The round base of a robotic hand holds its electronics and is open at the bottom. Please design the lid that shuts it against water jets (IP65).

Heights are from the base's lower rim. The bore is 74 mm from 9.0 up to 11.85, where a shoulder narrows it to 73; below 9.0 it flares to 75 at 8.2. The seal is an O-ring 71 x 1.5. On the robot, a mounting plate comes up to 8.2 outside a 58 mm circle and keeps the lid in. Four screw heads, 10 mm across on a 50 mm circle, reach up to 10.0. The middle 26 mm is open, but nothing may reach below the robot's face at 2.5.

Off the robot, the lid must come out by hand from below. An adhesive vent patch, 8 mm across, goes on its dry upper side. We build 120 a year.

The lid is a shallow piston: sealed at its rim, trapped between shoulder and mounting plate, with no screws. It is turned from 6061-T6 bar on both sides and anodised black; the hollow round the knob is milled.

- **Rim:** 73.94 mm across, from 8.2 to 11.8, so it floats by 0.05 mm under the shoulder.
- **Seal:** a groove 2 mm wide with a 71.7 mm root leaves 1.15 mm for the 1.5 mm cord, a squeeze of 23%. Its lower flank is at 9.0, so the ring sits just above the bore's flare.
- **Underside:** hollowed to 68 mm across, with a 1.2 mm web left at the top. The web's lower face is at 10.6, which clears the screw heads by 0.6 mm.
- **Knob:** 10 mm across, to pull the lid by. It ends at 4.0, 1.5 mm above the level of the robot's face. Fingers alone can't pull the lid out by it: the ring presses on 232 mm of bore with about 1.2 N/mm, so at a friction of 0.2, greased, the lid takes some 56 N to move, while fingers that pinch the knob with 50 N at a friction of 0.3 pull only 30 N. So a 2.5 mm hole runs right across the knob at height 6.2, where a long drill passes 0.75 mm under the rim, for a loop of cord to pull by. The loop goes in only to pull the lid and is then taken out, since it would hang below 2.5 and could block the vent hole, which the cross hole meets.
- **Vent:** a 2 mm hole runs up through the knob to the patch.

The model, in OpenSCAD:

```openscad
// Base lid. Its hollow underside clears the heads of the flange's screws.

$fn = 192;

LEAD_IN = 0.3;
GLAND_DEPTH = 1.15;
GLAND_WIDTH = 2;
PLATE_TOP = 8.2;
PLATE_PLAY = 0.06;
LID_D = 74;
LID_TOP = 11.8;
LID_WEB = 1.2;
LID_ROOM_D = 68;
LID_KNOB_D = 10;
LID_KNOB_Z = 4;
CORD_HOLE = 2.5;
CORD_HOLE_Z = 6.2;  // a long drill passes under the rim
LID_SEAL_Z = (PLATE_TOP + LID_TOP) / 2;
VENT_HOLE = 2;

// A body of revolution about z; the points are [diameter, z].
module turned(points) {
    rotate_extrude()
        polygon([for (p = points) [p[0] / 2, p[1]]]);
}

// Diameters and heights of the lid's rim, with the groove of its seal.
function lid_outline() =
    let (
        d = LID_D - PLATE_PLAY,
        root = LID_D - 2 * GLAND_DEPTH,
        edge = 0.2,
        low = LID_SEAL_Z - GLAND_WIDTH / 2,
        high = LID_SEAL_Z + GLAND_WIDTH / 2
    )
    [
        [d, PLATE_TOP],
        [d, low],
        [root, low],
        [root, high],
        [d, high],
        [d, LID_TOP - edge],
        [d - 2 * edge, LID_TOP]
    ];

web = LID_TOP - LID_WEB;

module lid() {
    difference() {
        turned(concat(
            [
                [VENT_HOLE, LID_KNOB_Z],
                [LID_KNOB_D - 2 * LEAD_IN, LID_KNOB_Z],
                [LID_KNOB_D, LID_KNOB_Z + LEAD_IN],
                [LID_KNOB_D, web],
                [LID_ROOM_D, web],
                [LID_ROOM_D, PLATE_TOP]
            ],
            lid_outline(),
            [[VENT_HOLE, LID_TOP]]
        ));

        // for a loop of cord that pulls the lid out
        translate([0, 0, CORD_HOLE_Z])
            rotate([0, 90, 0])
                cylinder(d = CORD_HOLE, h = LID_D, center = true);
    }
}

lid();
```
